Base of a two-blade folding propeller that the user pushes onto its motor and twists 47 degrees; 600,000 a year.

Heights are from the motor's top face, on its axis. The motor's catch is 2.8 mm high. It has two hooks between 4.0 and 7.0 mm radius, undersides at 1.8 mm, with a lip 0.4 mm deep. Its ways in accept lugs up to 5.6 mm from the axis. The motors of the other hand have ways in only 1.8 mm wide, and this hub must not enter them. A 2.52 mm shaft end reaches 7.6 mm up. A 4.2 mm spring, 4.9 mm long as fitted, starts 0.5 mm below the face and lifts the hub with 3 N.

Blade roots, 1.8 mm thick and 7.3 across, turn on rivets with 1.6 mm tails, 7 mm either side of the axis, under a top plate. At 9,000 rpm each blade pulls outward with about 84 N. Thrust is 3.4 N, torque 0.06 N m.

The blades' pull governs. Hub and top plate share it, so each carries 42 N between the rivets. Across the spring pocket the hub's 1.4 mm plate keeps about 5.2 mm² of section, or 8 MPa. PA6-GF30 carries that easily, and moulding forms lugs and pocket in one shot.

Two lugs, 2.4 mm wide and 1 mm thick, reach 5.3 mm. They pass this catch but not a 1.8 mm way in. Short webs tie them to the plate.

The plate's underside is 3.5 mm up, 0.7 above the catch, which is more than the 0.4 mm that the hub must be pushed down to pass the lip. A 2.62 mm bore centres it on the shaft, and a 4.4 mm pocket holds the spring.

Above the plate a 6.2 mm post sets the top plate 1.9 mm away, so a 1.8 mm root turns freely. A 4.8 mm spigot on it locates that plate. The rivets' tails are upset in recesses 0.5 mm deep.

CAD program (CadQuery, mm):

```python
"""Propeller hub. Here z runs from the motor's foot; its top face, the brief's datum, is at z = 14.2."""

import math
import cadquery as cq

PRESS = 0.02
BELL_Z = (11.5, 14.2)
SHAFT_NOSE = 2.5
CATCH_H = 2.8
HUB_Z, PLATE_T, PROP_HALF, PIVOT_X, ROOT_T = 17.7, 1.4, 3.75, 7, 1.8
RIVET_TAIL = 1.6
RIVET_HEAD = (3.2, 0.5)
SIDES = (1, -1)


def tan(degrees):
    return math.tan(math.radians(degrees))


def block(x0, x1, y0, y1, z0, z1):
    return cq.Workplane("XY", origin=(x0, y0, z0)).box(x1 - x0, y1 - y0, z1 - z0, centered=False)


def post(z0, z1, d, draft=0):
    """A round pin of diameter d at z1, thickening toward its root at z0."""
    root = d / 2 + abs(z1 - z0) * tan(draft)
    profile = [(0, z0), (root, z0), (d / 2, z1), (0, z1)]
    return cq.Workplane("XZ").polyline(profile).close().revolve(360, (0, 0), (0, 1))


CATCH_SPRING, SPRING_SEAT = (0.4, 4.2, 3, 7.1, 4.9), BELL_Z[1] - 0.5
LUG_T = 1.0
HOOK_T = 1.0
WIDE_LUG = (2.4, 5.3)
POST_D, PLATE_Z = 6.2, HUB_Z + PLATE_T + ROOT_T + 0.1


def prop_hub(width, reach):
    lug_top = BELL_Z[1] + CATCH_H - HOOK_T
    foot = lug_top - LUG_T
    plate = cq.Workplane("XY", origin=(0, 0, HUB_Z))
    pivots = [(s * PIVOT_X, 0) for s in SIDES]
    return (
        plate.slot2D(2 * PIVOT_X + 2 * PROP_HALF, 2 * PROP_HALF)
        .extrude(PLATE_T)
        .union(post(HUB_Z, foot, POST_D - 0.1, 1))
        .union(post(HUB_Z + PLATE_T, PLATE_Z, POST_D))
        .union(post(PLATE_Z, PLATE_Z + PLATE_T, 4.8))
        .union(block(-width / 2, width / 2, -reach, reach, foot, lug_top))
        .union(block(-width / 2, width / 2, -PROP_HALF, PROP_HALF, foot, HUB_Z))
        .cut(post(foot, PLATE_Z + PLATE_T, SHAFT_NOSE + PRESS + 0.1))
        .cut(post(foot - 0.1, SPRING_SEAT + CATCH_SPRING[4], CATCH_SPRING[1] + 0.2, 0.6))
        .cut(plate.pushPoints(pivots).circle((RIVET_TAIL + 0.05) / 2).extrude(PLATE_T, combine=False))
        .cut(plate.pushPoints(pivots).circle((RIVET_HEAD[0] + 0.2) / 2).extrude(RIVET_HEAD[1], combine=False))
    )


result = prop_hub(*WIDE_LUG)
```
